This piece guides a carbon brush that takes welding current off a turning copper ring: 250 A each, 200 pieces a year.

Take the rear face of the insulating carrier board as zero, with plus towards the ring. The ring's face is at +98. The board is 12 mm thick and has a 54.3 mm hole with three M5 threads round it on a 67 mm circle. The piece goes in from the rear, through an 84 mm hole in an earthed steel plate ahead of the board, and must stay well clear of its edge.

The brush is 45 mm in diameter and 70 long when new. Behind it come a spring, 34 mm outside, 55 long when fitted and 90 when free, and a contact cap 42 mm across and 3 thick. The cap has an M10 stud 30 mm long that must come out at the back for a cable lug, washer and nut, 12.6 mm together. A worn-out brush must not fall out. Expect metal dust.

Brush, spring and cap are round and in line, so the holder is a turned cup. Brass conducts, doesn't rust and lets the brush slide.

The stack fixes the depth: 70 + 55 + 3 = 128 mm from the ring, which puts the cup's floor 30 mm behind the board. The 45.2 mm bore gives the brush 0.2 mm of play. The nose ends at +92, 6 mm short of the ring. When the spring is fully free, 29 mm of the brush is still inside, so it can't drop out.

The body is 54 mm across. It fits the board's hole and leaves 15 mm of air to the earthed plate. An 80 mm flange, 8 thick, rests on the board's rear face, with three 5.5 mm holes on the 67 mm circle.

The floor is 8 mm thick with a 7 mm boss, 26 across, as a flat seat for the lug. The stud passes an 11 mm hole and stands out 15 mm, enough for the 12.6 mm stack.

The model, in build123d:

```python
"""Brush holder."""

import math
from build123d import *

front_t = 20
ring_h = 52
seat_h = 4
plate_t = 25
plate_pilot_h = 5
mount_t = 18
insulator_t = 3
earth_t = 6
plate_back = -(seat_h + ring_h + insulator_t + mount_t)
plate_face = plate_back - plate_t
hub_t = plate_t + plate_pilot_h
hub_back = plate_face + hub_t
brush_length = 70
brush_cap_t = 3
spring_fitted = 55
holder_d, holder_bore, holder_nose, holder_floor, holder_boss_d, holder_boss_h = 54, 45.2, 92, 8, 26, 7
holder_flange_d = 80
holder_flange_t = 8
holder_pcd = 67
carrier_t = 12
carrier_back = front_t + carrier_t
brush_back = hub_back + earth_t + brush_length
holder_well = brush_back + spring_fitted + brush_cap_t - carrier_back
holder_tail = holder_well + holder_floor + holder_boss_h
CLEAR = {3: 3.4, 4: 4.5, 5: 5.5, 6: 6.6, 8: 9, 10: 11}


def polar(radius, angle):
    return radius * math.cos(math.radians(angle)), radius * math.sin(math.radians(angle))


def circle_of(diameter, count, start=0.0, about=(0, 0)):
    """Evenly spaced points on a bolt circle."""
    points = [polar(diameter / 2, start + k * 360 / count) for k in range(count)]
    return [(about[0] + x, about[1] + y) for x, y in points]


holder_holes = circle_of(holder_pcd, 3, 90)


def half_section(points):
    """The section of a turned piece, from (radius, z) corners."""
    with BuildSketch(Plane.XZ) as section:
        with BuildLine():
            Polyline(*points, close=True)
        make_face()
    return section.sketch


r, bore, flange, boss = holder_d / 2, holder_bore / 2, holder_flange_d / 2, holder_boss_d / 2
with BuildPart() as holder:
    revolve(half_section([(0, -holder_tail), (boss - 0.5, -holder_tail), (boss, 0.5 - holder_tail), (boss, holder_boss_h - holder_tail), (r, holder_boss_h - holder_tail),
                          (r, -holder_flange_t), (flange, -holder_flange_t), (flange, 0), (r, 0), (r, holder_nose - 1), (r - 1, holder_nose),
                          (bore + 1, holder_nose), (bore, holder_nose - 1), (bore, -holder_well), (0, -holder_well)]), Axis.Z)
    Hole(CLEAR[10] / 2)
    with Locations(*holder_holes):
        Hole(CLEAR[5] / 2)

result = holder.part
```
